An arm stands on a steel core above a robot's deck. We want that core covered by a smooth, wipeable housing that comes off with the arm in place. It carries no load from the arm.

Measure from the arm's axis and the deck's top. Above, at 189 mm, lies a plate with eight sides, ±141 mm by ±320 mm; each corner is cut 78 mm in x and 87 mm in y. Inside, the core's foot is a square of ±150 mm, 9.5 mm high. Its top is a square of ±125 mm. The deck ends 159 mm behind the axis and 375 mm to each side, and its upper edge is rounded to a radius of 3 mm.

It may be fixed only from under the deck, which has holes for M4 at x = ±30, y = ±307. The arm's column blocks lifting anything off upward. We build 200 robots a year; if the housing comes in pieces, make them alike.

The arm blocks the way up, so the cover is split across the middle and each half slides off sideways. Both halves are the same part, turned round.

Flat facets suit a brake press and match the plate above, so each half is 2 mm 5052 sheet with four upright bends. It widens from ±141 x ±320 mm at the top to ±158 x ±345 mm at the foot. There it clears the core's foot by 5 mm inside and ends 1 mm short of the deck's edge.

A foot 100 mm wide is folded inward from the end facet and lies flat on the deck. Its two 5.4 mm holes take clinch nuts, so the M4 screws come up from below and none show. The bend has a 3 mm relief at each end, because the facet beside it stays upright. Elsewhere the lower edge stands 0.5 mm off the deck, or up to 1.2 mm over the rounding behind the axis, and the halves meet with a 0.5 mm gap.

The upper edge lies at 188 mm, 1 mm under the plate. At 189 mm it would be hard against the plate. That would leave nothing for paint or for the folds' tolerance, so a half that comes out high wouldn't slide in.

Alone, the walls would be too loose at the seam. Each is a 240 mm cantilever of 2 mm sheet, 188 mm high, and would give at least 5 mm there under a wipe of 10 N. So each has two rubber pads glued inside, beside the seam: one 5 mm thick against the core's foot, and one 14 mm thick against its top. Both are 20 mm long and 15 mm high; the lower starts at the wall's lower edge, and the upper ends 3 mm under its upper edge. They stop up to 0.5 mm short of the steel, so the half still slides in. The pads are separate pieces, and the program doesn't draw them.

The part in OpenSCAD (millimetres):

```openscad
// Pedestal cover. Half of the faceted cover, with a foot folded in from its side facet. The foot's bend has a relief at each end

$fn = 96;

SHEET = 2;
SEAM = 0.5;
CABINET_TOP = 680;
DECK = 10;
DECK_TOP = CABINET_TOP + DECK;
MOUNT_Z = 885;
PEDESTAL_PLATE = 6;
// half length, half width, half of the side facet
PEDESTAL_FOOT = [158, 345, 65];
PEDESTAL_HEAD = [141, 320, 63];
PEDESTAL_SLANT = 1.12;

CLINCH_HOLE = 5.4;
PEDESTAL_SCREWS = [for (x = [-30, 30]) [x, 38 - PEDESTAL_FOOT[1]]];

PEDESTAL_H = MOUNT_Z - PEDESTAL_PLATE - DECK_TOP;
PLATE_GAP = 1;  // from the upper edge to the plate, for paint and the folds' tolerance

y = PEDESTAL_FOOT[1];
lean = (PEDESTAL_FOOT[1] - PEDESTAL_HEAD[1]) / PEDESTAL_H;
bend_steps = 12;
eps = 0.01;

function unit(v) = v / norm(v);

function octagon(x, y, cut_x, cut_y) = [
    [x, y - cut_y], [x - cut_x, y], [cut_x - x, y], [-x, y - cut_y],
    [-x, cut_y - y], [cut_x - x, -y], [x - cut_x, -y], [x, cut_y - y]
];

function pedestal_outline(size) =
    let (cut = size[0] - size[2])
    octagon(size[0], size[1], cut, cut * PEDESTAL_SLANT);

function arc(c, r, from, to) =
    [for (i = [0:24]) let (a = from + (to - from) * i / 24) c + r * [cos(a), sin(a)]];

low = pedestal_outline(PEDESTAL_FOOT);
high = pedestal_outline(PEDESTAL_HEAD);

// Outward normals of the leaning facets
normals = [for (k = [0:7])
    let (a = low[k], b = low[(k + 1) % 8], c = high[k])
    unit(cross([b.x - a.x, b.y - a.y, 0], [c.x - a.x, c.y - a.y, PEDESTAL_H]))];

// Level section of the facets, with bends of radius r about axes 2 * SHEET inside the outer faces
function section(r, z) = [for (k = [0:7])
    let (
        m = normals[(k + 7) % 8],
        n = normals[k],
        slope = (high[k] - low[k]) / PEDESTAL_H,
        inward = -2 * SHEET * [n.y - m.y, m.x - n.x] / (m.x * n.y - m.y * n.x),
        axis = low[k] + slope * z + inward
    )
    for (i = [0:bend_steps])
        let (v = unit(m * (bend_steps - i) + n * i))
        axis + r * ([v.x, v.y] - slope * v.z)];

module leaning_solid(r, z0, z1) {
    bottom = section(r, z0);
    top = section(r, z1);
    n = len(bottom);
    polyhedron(
        points = concat([for (p = bottom) [p.x, p.y, z0]], [for (p = top) [p.x, p.y, z1]]),
        faces = concat(
            [[for (i = [0:n - 1]) i]],
            [[for (i = [n - 1:-1:0]) n + i]],
            [for (i = [0:n - 1]) let (j = (i + 1) % n) [i, n + i, n + j, j]]
        ),
        convexity = 4
    );
}

// A wall of sheet between two convex outlines whose sides are parallel, with bent corners
module leaning_shell(z0, z1) {
    difference() {
        leaning_solid(2 * SHEET, z0, z1);
        leaning_solid(SHEET, z0 - 1, z1 + 1);
    }
}

module foot() {
    out = 180 - atan(lean);
    bend = [-y + 2 * SHEET * (lean + sqrt(1 + lean * lean)), 2 * SHEET];
    tip = [12 * lean - y, 12];
    translate([-50, 0, 0])
        rotate([90, 0, 90])
            linear_extrude(100)
                polygon(concat(
                    [tip],
                    arc(bend, 2 * SHEET, out, 270),
                    [[48 - y, 0], [48 - y, SHEET]],
                    arc(bend, SHEET, 270, out),
                    [tip - SHEET * [cos(out), sin(out)]]
                ));
}

// Two rubber pads are glued inside each wall, beside the seam: 5 thick at the core's foot and 14 at its top. They aren't drawn
difference() {
    union() {
        difference() {
            leaning_shell(SEAM, PEDESTAL_H - PLATE_GAP);
            translate([-200, -SEAM / 2, -1])
                cube([400, 400, PEDESTAL_H + 2]);
            translate([-53, -y - 1, -1])
                cube([106, 21, 9]);
        }
        foot();
    }
    for (p = PEDESTAL_SCREWS)
        translate([p.x, p.y, -eps])
            cylinder(d = CLINCH_HOLE, h = SHEET + 2 * eps);
}
```
